Large belt wheel on the crank axle of a cross trainer. Datum: the outer face of a steel flange on the axle; outward is positive.

- The flange is 86 across and 5.5 thick, with four M6 threads on a 66 mm circle. The axle is 28 mm thick for 5 mm beyond the flange's face.
- A six-rib PJ belt (pitch 2.34, 40 degree grooves) runs with its middle at -3.5. It drives a 34 mm grooved hub, which should turn seven to nine times as fast.
- The crank's inner face is at +11.5.
- A sensor, with its face at -14.5, counts turns by a magnet, 15 across and 5 thick, at radius 85. The gap should be about 2 mm.
- Torque 60 Nm, about 60 turns a minute, indoors.
- The wheel must come off outward without disturbing the axle's bearings.
- 10,000 a year.

Eight times 34 is 272, so I make the wheel 270 across. At this volume a moulding with its grooves formed in the tool beats a turned wheel. I choose nylon with 30% glass for stiffness.

The belt runs inboard of the flange's face, so the web is dished: its middle lies on the flange, and the rest stands 7.5 mm further in, near the belt's plane. The web is 4 thick, with twelve ribs on each side, 7 high outside and 5 inside, in place of a heavy disc. Rim flanges 2 mm high keep the belt on.

A 28.1 bore centres the wheel on the axle. Each bolt carries 60/(4 x 0.033) = 455 N. Its 10 mm hole takes a steel sleeve as long as the web is thick, so the bolt clamps steel and its pull cannot creep away in the nylon. An 18 mm washer under each bolt's head laps the nylon by 4 mm all round, and keeps the wheel from sliding off its sleeves. The web sees 455/(10 x 4) = 11 MPa.

A ring-shaped pocket on the inner side holds the magnet, 2 mm from the sensor.

The part in FreeCAD (millimetres):

```python
"""Pulley. A ribbed web between the hub and a grooved, flanged rim about z = 0; its middle is dished over the outer face of the axle's flange.
z = 0 is the belt's middle, and +z is outward; the brief's datum, the flange's outer face, is at z = 3.5.
BELT_OUT, FLANGE_AT and RIBS are measured from the middle of the machine."""

from math import cos, radians, sin, tan
import FreeCAD as App
import Part
from FreeCAD import Vector

PULLEY_D = 270
BELT_OUT = 26
RIB_PITCH = 2.34
PULLEY_PCD = 66
SENSOR_R = 85
PILOT_D = 28
FLANGE_AT = 24
FLANGE_W = 5.5
WEB_T = 4
DRAFT = 1


def tand(a):
    return tan(radians(a))


def drafted(x0, x1, y0, y1, z0, z1, draft=DRAFT):
    """A prism that narrows from z0 to z1."""
    inset = abs(z1 - z0) * tand(draft)
    sections = []
    for z, i in ((z0, 0), (z1, inset)):
        corners = [
            Vector(x0 + i, y0 + i, z),
            Vector(x1 - i, y0 + i, z),
            Vector(x1 - i, y1 - i, z),
            Vector(x0 + i, y1 - i, z),
        ]
        sections.append(Part.makePolygon(corners + corners[:1]))
    return Part.makeLoft(sections, True, True)


def turned(*profile):
    """A body of revolution about Z from corners (radius, z)."""
    points = [Vector(x, 0, z) for x, z in profile]
    face = Part.Face(Part.makePolygon(points + points[:1]))
    return face.revolve(Vector(0, 0, 0), Vector(0, 0, 1), 360)


PULLEY_AT = FLANGE_AT + FLANGE_W
FLANGE_D = 86
PILOT_BORE = PILOT_D + 0.1
DISH = PULLEY_AT - BELT_OUT
LIMITER = (6.4, 10, WEB_T)  # steel sleeves in the pulley's web take the clamp of its bolts
RIBS = [BELT_OUT + (k - 2.5) * RIB_PITCH for k in range(6)]  # PJ grooves: 40 degrees, 2.34 apart
GROOVE_DEPTH = 2.2
GROOVE_TIP = 0.4


def belt_groove(r):
    mouth = GROOVE_TIP / 2 + GROOVE_DEPTH * tand(20)
    return turned((r - GROOVE_DEPTH, -GROOVE_TIP / 2), (r, -mouth), (r, mouth), (r - GROOVE_DEPTH, GROOVE_TIP / 2))


bore = PILOT_BORE

r, hub, dish, top = PULLEY_D / 2, PILOT_D / 2 + 3.5, FLANGE_D / 2 + 1.5, DISH + WEB_T
rim = [(r - 4.7, 0), (r - 4.5, 10), (r + 2, 10), (r + 2, 8), (r, 7.5)]
pulley = turned(
    (bore / 2, DISH), (dish, DISH), (dish + 0.2, -WEB_T), (r - 4.7, -WEB_T), *[(x, -z) for x, z in rim[1:]], *rim[::-1],
    (dish + WEB_T, 0), (dish + WEB_T - 0.2, top), (hub, top), (hub - 0.1, top + 2.5), (bore / 2, top + 2.5),
)
pulley = pulley.makeFillet(
    1, [e for e in pulley.Edges if isinstance(e.Curve, Part.Circle) and abs(e.Curve.Radius - dish) < 0.01]
)

added = []
for ends in ((0, 7), (-WEB_T, -9)):
    rib = drafted(47, r - 3.5, -1.25, 1.25, *ends)
    for k in range(12):
        added.append(rib.rotated(Vector(0, 0, 0), Vector(0, 0, 1), 15 + 30 * k))

added.append(
    turned((7.5, -9), (9.5, -9), (9.6, -WEB_T), (7.5, -WEB_T)).translated(Vector(-SENSOR_R, 0, 0))
)
pulley = pulley.multiFuse(added).removeSplitter()

for z in RIBS:
    pulley = pulley.cut(belt_groove(r).translated(Vector(0, 0, z - BELT_OUT)))

for k in range(4):
    a = radians(45 + 90 * k)
    at = Vector(PULLEY_PCD / 2 * cos(a), PULLEY_PCD / 2 * sin(a), -20)
    pulley = pulley.cut(Part.makeCylinder(LIMITER[1] / 2, 40, at))

result = pulley.removeSplitter()
Part.show(result)
```
